A 15 kg battery pack has to stand above the sprung nose casters of a small truck. Please design its stand.

Datum: the base plate's top, under the pack's middle; x rearward, y across.
- Pack: 142 mm along x, 289 across, edges rounded 4, underside at 106. It must not slide forward or back.
- Below it, the caster mechanism and its screws reach up to 94 between the stand's supports.
- Base plate: feet can be screwed down from x −40 to 45, out to y ±196. Between y ±81 it is taken.
- Drive wheels: tyres begin at x 51, outside y ±149.
- Hold-down straps, 30 wide, come down each side at x 0, with inner faces at y ±146. Each needs two M5 fixings, at heights 67 and 89.

Allow for floor shocks of 3 g. The pack is changed on site, from above. 300 a year.

The stand is a bridge: a top under the pack and a leg on each side of the mechanism. One sheet of DC01, 3.04 thick, is cut and bent into all of it, with no welding. Its underside is at 103, which leaves 9 mm over the screws.

The front and rear edges turn up as lips, 144 mm apart inside, so the 142 mm pack drops in and stays. They also stiffen the top. Even without them, 440 N spread over a 292 mm span gives 16 N·m, or 76 MPa in the flat sheet.

The legs' outer faces are at y ±146, where the straps lie flat on them and where they pass 3 mm inside the tyres. The feet turn outward, so their M6 screws can be reached past the pack's place. They end at x 39, 12 mm ahead of the tyres.

Each leg has two holes for self-clinching M5 nuts, because the sheet is too thin for a good thread. They are pressed in before coating.

The part in build123d (millimetres):

```python
"""Battery stand."""

from functools import cache
from math import radians, tan
from build123d import *

HEAVY_T = 3.04
PLATE_19 = 19.05
CLEAR = {3: 3.4, 4: 4.5, 5: 5.5, 6: 6.6, 8: 9, 10: 11, 12: 13.5}  # ISO 273 medium
CLINCH = {4: (5.4, 7.9), 5: (6.4, 8.7)}  # self-clinching nuts: hole, body
CLEARANCE = 20
BASE_TOP = CLEARANCE + PLATE_19
BATTERY_X, BATTERY_Z, BATTERY = 183, 145, (142, 289, 275)  # 13 cells in series, 48 V 35 Ah
STAND_Y, STAND_FOOT_X, STAND_BOLT_X, STAND_BOLT_Y = 146, (144, 222), (158, 208), 162
STRAP_SCREW_Z = (106, 128)


def profile(*corners, mode=Mode.ADD):
    """Adds a polygon to the open sketch; a third number rounds that corner."""
    face = Face(Wire.make_polygon([corner[:2] for corner in corners]))
    for x, y, radius in (corner for corner in corners if len(corner) > 2):
        face = face.fillet_2d(radius, [face.vertices().sort_by_distance((x, y, 0))[0]])
    add(face, mode=mode)


def holes(points, d):
    """Round holes in the open sketch."""
    with Locations(*points):
        Circle(d / 2, mode=Mode.SUBTRACT)


def setback(t, angle=90, radius=None):
    """From a bend's tangent to its sharp outer corner; the inner radius is one thickness unless it is given."""
    return ((radius or t) + t) * tan(radians(angle / 2))


def bend(plane, a, b, angle, t, radius=None):
    """Bends the sheet that lies on plane along its edge a to b (the metal to the right), toward z if angle is positive.
    Gives the next flange's plane: its origin at a, x along the edge and y away from the bend."""
    a, b, normal, radius = plane.from_local_coords(a), plane.from_local_coords(b), plane.z_dir, radius or t
    axis = Axis(a + normal * (t + radius if angle > 0 else -radius), (b - a) * (1 if angle > 0 else -1))
    add(Solid.revolve(Face(Wire.make_polygon([a, b, b + normal * t, a + normal * t])), abs(angle), axis))
    return Plane(Vertex(a).rotate(axis, abs(angle)).center(), b - a, normal.rotate(Axis((0, 0, 0), axis.direction), abs(angle)))


@cache
def make_battery_stand():
    """Bridges the caster mechanism; its lips locate the pack. The origin is on the stand's top, under the pack's middle,
    105.95 above the brief's datum. The constants' X and Z run from the truck's front and from the floor."""
    t = HEAVY_T
    top, long, edge = Plane.XY.offset(-t), BATTERY[0] / 2 + 1 - t, STAND_Y - setback(t)
    first, last = (x - BATTERY_X for x in STAND_FOOT_X)
    low = BASE_TOP - BATTERY_Z + setback(t)
    with BuildPart() as part:
        with BuildSketch(top):
            profile((-long, 0), (long, 0), (long, edge - 8), (long - 4, edge - 8), (long - 4, edge), (first, edge), (first, edge - 8), (-long, edge - 8))
        extrude(amount=t)
        for a, b in (((-long, 0), (-long, edge - 8)), ((long, edge - 8), (long, 0))):
            with BuildSketch(bend(top, a, b, 90, t)):
                Rectangle(edge - 8, 14, align=Align.MIN)
            extrude(amount=t)
        leg = bend(top, (first, edge), (long - 4, edge), -90, t)
        drop = -low - setback(t)
        with BuildSketch(leg):
            profile((0, 0), (long - 4 - first, 0), (long - 4 - first, drop - 4), (last - first, drop - 4), (last - first, drop), (0, drop))
            holes([(-first, BATTERY_Z - setback(t) - z) for z in STRAP_SCREW_Z], CLINCH[5][0])
        extrude(amount=t)
        with BuildSketch(bend(leg, (0, drop), (last - first, drop), 90, t)):
            profile((0, 0), (last - first, 0), (last - first, 24, 4), (0, 24, 4))
            holes([(x - STAND_FOOT_X[0], STAND_BOLT_Y - STAND_Y - t) for x in STAND_BOLT_X], CLEAR[6])
        extrude(amount=t)
        mirror(about=Plane.XZ)
    return part.part


result = make_battery_stand()
```
